A box on the side of a furnace shields a flowmeter and its rubber hoses. It weighs about 1.2 kg complete. Your part is its back, which also fixes the whole box to the furnace.

Datum: the point where the box touches the jacket, at half its height. The jacket is a hot upright cylinder, 350 mm across. Four 4.2 mm tapping screws enter it straight above and below the datum, at ±54 and ±72 mm, and are driven from the open outer end. A front sheet, 1.5 mm thick, forms the front, roof and floor; the front's outer face is 45 mm ahead of the datum, roof and floor are 182 mm apart inside, and your part is welded between them, its outer face 45 mm behind the datum. A flat cover closes the outer end, 103.5 mm out, with three 2.9 mm tapping screws 34 mm behind the datum, at heights of -76, -16 and 76 mm.

As little heat as possible should reach the flowmeter.

Heat travels along metal that touches the jacket, so I keep that contact short. The wall is cut away next to the jacket in an arch 84 mm high and 46 mm deep. Only two feet remain, each 49 mm high, above and below it.

The feet fold forward by 87 mm and lie flat against the cylinder, touching it along one upright line. The four 4.5 mm screw holes are on that line, where the foot is actually supported. A screwdriver reaches them through the open end.

At the outer end a 17 mm lip folds the same way and takes the cover's screws in 2.3 mm holes, 6 mm from its edge.

The part is one piece of 1.5 mm 304 stainless steel, laser-cut and folded with an inside radius of 1.5 mm throughout, so one set of tools does every bend. At 182 mm high it fits between roof and floor for welding. Polishing follows.

CAD program (OpenSCAD, mm):

```openscad
// Housing back.

$fn = 96;

SHEET = 1.5;
BEND_R = 1.5;
BEND = BEND_R + SHEET;
CLEAR = 4.5;  // clearance hole for an M4 thread
PILOT = 2.3;  // pilot hole for a 2.9 tapping screw
HOUSING_L = 103.5;
HOUSING_W = 90;
HOUSING_H = 185;
ARCH_R = 42;
ARCH_X = 4;
LIP = 17;
HOUSING_SCREWS = [-72, -54, 54, 72];
COVER_SCREWS = [for (z = [-76, -16, 76]) [34, z]];

y = HOUSING_W / 2;
height = HOUSING_H - 2 * SHEET;
eps = 0.01;

// points of an arc about c, from angle a to angle b
function arc(c, r, a, b, n = $fn / 4) =
    [for (i = [0 : n]) let (t = a + (b - a) * i / n) c + r * [cos(t), sin(t)]];

// the bent sheet: foot, upright wall and the cover's lip
module sheet() {
    foot_bend = [BEND, y - BEND];
    lip_bend = [HOUSING_L - BEND, y - BEND];

    linear_extrude(height = height, center = true)
        polygon(concat(
            [[0, BEND - y]],
            arc(foot_bend, BEND, 180, 90),
            arc(lip_bend, BEND, 90, 0),
            [[HOUSING_L, y - LIP], [HOUSING_L - SHEET, y - LIP]],
            arc(lip_bend, BEND_R, 0, 90),
            arc(foot_bend, BEND_R, 90, 180),
            [[SHEET, BEND - y]]
        ));
}

// the arch that keeps the jacket's heat off the wall, and parts the two feet
module arch() {
    rotate([90, 0, 0])
        linear_extrude(height = 2 * HOUSING_W, center = true)
            hull()
                for (x = [-ARCH_X, ARCH_X])
                    translate([x, 0]) circle(r = ARCH_R, $fn = 256);
}

// hole through the sheet, from its face at x = 0 towards -x
module hole(d) {
    translate([-SHEET - eps, 0, 0])
        rotate([0, 90, 0])
            cylinder(d = d, h = SHEET + 2 * eps);
}

module back() {
    difference() {
        sheet();
        arch();

        // screw holes in the feet and in the lip
        for (z = HOUSING_SCREWS)
            translate([SHEET, 0, z]) hole(CLEAR);
        for (p = COVER_SCREWS)
            translate([HOUSING_L, p[0], p[1]]) hole(PILOT);
    }
}

back();
```
